A robot shows its face as glowing dots in a black visor, and this part brings the light from a flat LED board to them. Datum: the head's centre. The board's front lies 119.6 mm ahead, with one LED behind each dot. The visor is 2 mm thick; its outside is a spheroid 154.4 mm in radius and 134.4 mm in half height. It has 35 holes of 7 mm: two eyes centred 58 mm to each side, with rows of 3, 5, 5 and 3 dots at 8.5 mm pitch, and three mouth dots 18 to 26 mm below centre.

The LEDs need about 3 mm of free height. The part is carried by the visor alone, so that both come off together. 120 are needed each year.

The board is flat and the visor is round, so the dots sit at ten different distances from their LEDs. Separate light pipes would mean 35 pieces in ten lengths to sort and place. One printed piece in translucent amber resin holds them all, flat back down.

A 3 mm plate joins the pipes, 3.4 mm in front of the board to clear the LEDs. From its back the pipes measure about 12 mm at the eyes' outer edges and up to 30 mm at the mouth. They are 6.2 mm thick, with 0.4 mm of play round them in the visor's holes, because a formed visor scatters. Their ends follow the head's curve and stand 0.4 mm proud of the visor.

Four posts, 12 mm thick, between the eyes end 0.1 mm short of the visor's back and are bonded there. The common plate lets some light stray to neighbouring dots; how much has to be tried.

The part in build123d (millimetres):

```python
"""Light guide. A light pipe from each LED of the face board to its dot in the visor. Four posts are bonded to the visor's back."""

import functools
from build123d import *

SHELL, THIN, TRIM = 3, 2.5, 2  # thicknesses: this part's plate, the head's shell, the visor
BOND = 0.1
PLAY = 0.3
HEAD_R = 157
HEAD_H = 137
EYE_X = 58
DOT_PITCH = 8.5
EYE_ROWS = (3, 5, 5, 3)
MOUTH = ((-9, -18), (9, -18), (0, -26))
EYE_DOTS = [[(side * EYE_X + (k - (count - 1) / 2) * DOT_PITCH, (1.5 - row) * DOT_PITCH) for k in range(count)]
            for side in (-1, 1) for row, count in enumerate(EYE_ROWS)]
DOTS = [*(dot for row in EYE_DOTS for dot in row), *MOUTH]
BOARD_T = 1.6
FRAME_T = 2
FRAME_FRONT = 112
FACE_POST = 8
GUIDE_GAP = 3.4
PIPE_D, GUIDE_POST, GUIDE_POSTS = 6.2, 12, (26, 9)
KEEP = Mode.INTERSECT


def corners(x, y, at=(0, 0)):
    return [(at[0] + i * x, at[1] + j * y) for j in (-1, 1) for i in (-1, 1)]


@functools.cache
def skull(out=0):
    """The head's spheroid about its centre, grown by out."""
    with BuildPart() as part:
        with BuildSketch(Plane.YZ):
            Ellipse(HEAD_R + out, HEAD_H + out)
            split(bisect_by=Plane.YZ)
        revolve(axis=Axis.Z)
    return part.part


FACE_Y = FRAME_FRONT - FRAME_T + FACE_POST

back = Plane.XZ.offset(FACE_Y + BOARD_T + GUIDE_GAP)
with BuildPart() as posts:
    with BuildSketch(back), Locations(corners(*GUIDE_POSTS)):
        Circle(GUIDE_POST / 2)
    extrude(amount=40)
    add(skull(-THIN - TRIM - 2 * BOND), mode=KEEP)
with BuildPart() as part:
    with BuildSketch(back):
        RectangleRounded(2 * EYE_X + 5 * DOT_PITCH + 1, 4 * DOT_PITCH + 2, 9)
        with Locations((0, -21)):
            RectangleRounded(30, 20, 6)
    extrude(amount=SHELL)
    with BuildSketch(back), Locations(DOTS):
        Circle(PIPE_D / 2)
    extrude(amount=40)
    add(skull(-THIN + PLAY), mode=KEEP)
    add(posts.part)

result = part.part
```
